Design the cover that closes the far end of a bag-placing housing, on the side of a bagging machine. People must not reach the swinging arms from there, nor get in under the housing beside the body.

Sizes are from the body's side face and the floor.
- The housing reaches from 850 to 2,300 mm high. Its corner post is 396 to 496 mm out, and a 4 mm side sheet lies outside that.
- Under the housing is an open gap, from the body to a conveyor's leg at 355 mm. From there outward the conveyor's side is 815 mm high, and a bearing on it reaches up to 773 mm.
- Cables and hoses cross below, up to 100 mm above the floor.
- The body itself offers no fixing points here. Its side is open from 280 to 2,150 mm high, as far as a post that begins 60 mm beyond the housing's end. The arms swing through this opening, 250 mm inside the housing's end.

It carries no load beyond a knock, and comes off for service. Twelve a year.

One sheet covers both openings, with a flange along the body. The upper part is 498 mm wide and reaches to 500 mm, so it covers the edge of the side sheet. The lower part is a skirt 343 mm wide that stops 10 mm short of the conveyor's leg. It ends 10 mm above the floor, with a notch for the cables.

I use 3 mm S235, laser-cut, with one bend. It weighs 28 kg, which two people can lift off.

Three M6 screws hold it, in 6.6 mm holes on the post's middle line at 950, 1,570 and 2,190 mm. The edge at the body has a 2 mm gap and no fixing. That makes it quick to remove, but the sheet can spring there when pushed, and this has to be tried with a hand load.

A plain flat sheet that ended with the housing wouldn't keep people from the arms. It would leave a slot 57 mm wide at the body's post, and one 35 mm high above the conveyor's side. The arms pass within 320 mm of both, where ISO 13857 asks for 850 mm. So the edge at the body has a 100 mm flange, folded outward along the body's side. It laps the post by 40 mm, and keeps that slot shut until the edge springs in as far. It ends 25 mm above the floor, because the post's foot plate, 15 mm thick, juts out under it. The upper part reaches down to 800 mm, which laps the conveyor's side by 15 mm and clears the bearing by 27 mm.

A person's arm would also fit under a skirt that ended 170 mm above the floor, and from there the swinging arms are only 680 mm away. That is why the skirt goes down to 10 mm. Its notch is 220 mm wide, reaches 130 mm above the floor, and fits over a split cable frame with 5 mm to spare. I ask the cables' designer for this frame: 210 mm wide and 125 mm high, straight-sided so that the sheet lifts off over it, with its middle 200 mm from the body. It is bolted to the floor and closed round the cables and hoses. The machine mustn't run without it, since an arm fits through the bare notch. To come off, the sheet is drawn out 5 to 10 mm, clear of the housing's roof, and then lifted. Pulled straight out, its lower edge would meet the post's foot plate after 12 mm.

The conveyor's leg beside the skirt ends 70 mm above the floor, about 830 mm from the arms. I ask the conveyor's designer to bring the first 150 mm of it down to 20 mm.

The model, in build123d:

```python
"""Annex back: x = 0 lies 580 mm inside the body's side face, y is the height above the floor, and z = 0 is the outer face."""

import math
from functools import cache
from itertools import product as combinations
from typing import NamedTuple
from build123d import *

WAYS = {"+x": (1, 0, 0), "-x": (-1, 0, 0), "+y": (0, 1, 0), "-y": (0, -1, 0), "+z": (0, 0, 1), "-z": (0, 0, -1)}


def at(x=0, y=0, z=0, way="+z", lead=None):
    """A place whose own z points along way, and whose own x along lead."""
    return Location(Plane((x, y, z), x_dir=WAYS[lead or ("+y" if way[1] == "x" else "+x")], z_dir=WAYS[way]))


def grid(xs, ys, zs, way="+z", lead=None):
    return [at(x, y, z, way, lead) for x, y, z in combinations(*(v if isinstance(v, (list, tuple, range)) else [v] for v in (xs, ys, zs)))]


def each(outer, inner):
    """Every inner place, repeated on every outer one."""
    return [a * b for a in outer for b in inner]


def row(first, pitch, count):
    return [first + pitch * n for n in range(count)]


class Screws(NamedTuple):
    """Screws of one size: each place lies on a screw's axis, here at the sheet's inner face."""

    kind: str
    d: int
    length: int
    places: list

    def on(self, units):
        return self._replace(places=each(units, self.places))

    def seen_from(self, unit):
        return self.on([unit.inverse()])


CLEARANCE = {3: 3.4, 4: 4.5, 5: 5.5, 6: 6.6, 8: 9, 10: 11, 12: 13.5, 16: 17.5, 20: 22}  # ISO 273, medium
BODY_X = 580
BODY_H = 2300
ANNEX_X = 1076
ANNEX_Z = 850
ANNEX_POST = (100, 60)
ANNEX_POST_X = ANNEX_X - ANNEX_POST[0] / 2
ANNEX_FACE_SCREWS = Screws("button", 6, 10, grid(ANNEX_POST_X, row(950, 620, 3), 3))
CUT = Mode.SUBTRACT


def boss(places, d, z0, z1, mode=Mode.ADD):
    """Round bosses from z0 to z1 along the z of each place."""
    with Locations(*[place * Pos(0, 0, (z0 + z1) / 2) for place in (places if isinstance(places, list) else [places])]):
        Cylinder(d / 2, abs(z1 - z0), mode=mode)


def bore(places, d, z0, z1):
    boss(places, d, z0, z1, CUT)


def clear(*sets):
    for screws in sets:
        bore(screws.places, CLEARANCE[screws.d], -screws.length, 0)


def across(axis, level):
    """The sketch plane across an axis: (y, z) for x, (x, z) for y, (x, y) for z."""
    return {"x": Plane.YZ.offset(level), "y": Plane.XZ.offset(-level), "z": Plane.XY.offset(level)}[axis]


def outline(plane, points, holes=()):
    """A sketch through corner points; a third number rounds that corner."""
    with BuildSketch(plane) as sketch:
        for corners, mode in [(points, Mode.ADD), *((hole, CUT) for hole in holes)]:
            turning = sum(a[0] * b[1] - a[1] * b[0] for a, b in zip(corners, [*corners[1:], corners[0]]))
            Polygon(*[p[:2] for p in (corners if turning > 0 else corners[::-1])], align=None, mode=mode)
            for radius in {p[2] for p in corners if len(p) > 2 and p[2]}:
                fillet([v for v in sketch.vertices() if any(len(p) > 2 and p[2] == radius and math.dist(p[:2], (v.X, v.Y)) < 1e-4 for p in corners)], radius)
    return sketch.sketch


def plate(axis, lo, hi, points, *holes, mode=Mode.ADD):
    extrude(outline(across(axis, lo), points, holes), hi - lo, dir=WAYS["+" + axis], mode=mode)


def annex_face():
    # the skirt's notch fits over the cable frame
    plate("z", 0, 3, [(BODY_X + 12, 10, 3), (BODY_X + 90, 10, 3), (BODY_X + 90, 130, 3), (BODY_X + 310, 130, 3), (BODY_X + 310, 10, 3), (925, 10, 3),
                      (925, ANNEX_Z - 50, 3), (ANNEX_X + 4, ANNEX_Z - 50, 3), (ANNEX_X + 4, BODY_H, 3), (BODY_X + 12, BODY_H)])
    # the flange laps the body's post, and ends above the post's foot plate
    plate("y", 25, BODY_H, [(BODY_X + 2, -97), (BODY_X + 2, 3, 7.5), (BODY_X + 12, 3), (BODY_X + 12, 0), (BODY_X + 5, 0, 4.5), (BODY_X + 5, -97)])
    clear(ANNEX_FACE_SCREWS)


@cache
def make_annex_back():
    with BuildPart() as piece:
        annex_face()
    return piece.part


result = make_annex_back()
```
